A hairpin of 0.01 mm tungsten wire, heated to about 100 °C in vacuum, needs something to loop round at its lower end that neither shorts it nor lets it slip off. The part sits on a 1 mm round metal arm that crosses the axis of a 10 mm bore, with 2.95 mm of straight length between its stops, and should turn so that both legs pull alike. Taking the arm's axis as datum, the legs run up to two pins whose inner faces are 2.0 mm to either side; the wire's pull is under 0.01 N, and 5,000 parts are needed a year.

PTFE insulates, stands 100 °C with ease and slides on the metal arm, so the bobbin can turn until both legs pull alike. It is turned, drilled, grooved and parted from rod in one set-up.

The groove's root is 3.8 mm across, so the legs leave it 1.9 mm from the centre and run almost straight to the pins' inner faces at 2.0 mm. The groove is 0.8 mm wide, which suits a stock blade, and its 0.6 mm flanges keep the wire from jumping off if the gauge is knocked.

The outside is 5 mm, which leaves about 2 mm to the bore at the corners. A length of 2.8 mm gives 0.15 mm of end play between the stops, and the 1.05 mm hole runs loose on the arm.

The model, in CadQuery:

```python
"""Bobbin."""

import cadquery as cq

BOBBIN_D, BOBBIN_L, BOBBIN_ROOT, BOBBIN_GROOVE, BOBBIN_HOLE = 5, 2.8, 3.8, 0.8, 1.05

groove = (
    cq.Workplane("XY")
    .circle(BOBBIN_D / 2 + 1)
    .circle(BOBBIN_ROOT / 2)
    .extrude(BOBBIN_GROOVE / 2, both=True)
)

result = (
    cq.Workplane("XY")
    .circle(BOBBIN_D / 2)
    .circle(BOBBIN_HOLE / 2)
    .extrude(BOBBIN_L / 2, both=True)
    .cut(groove)
)
```
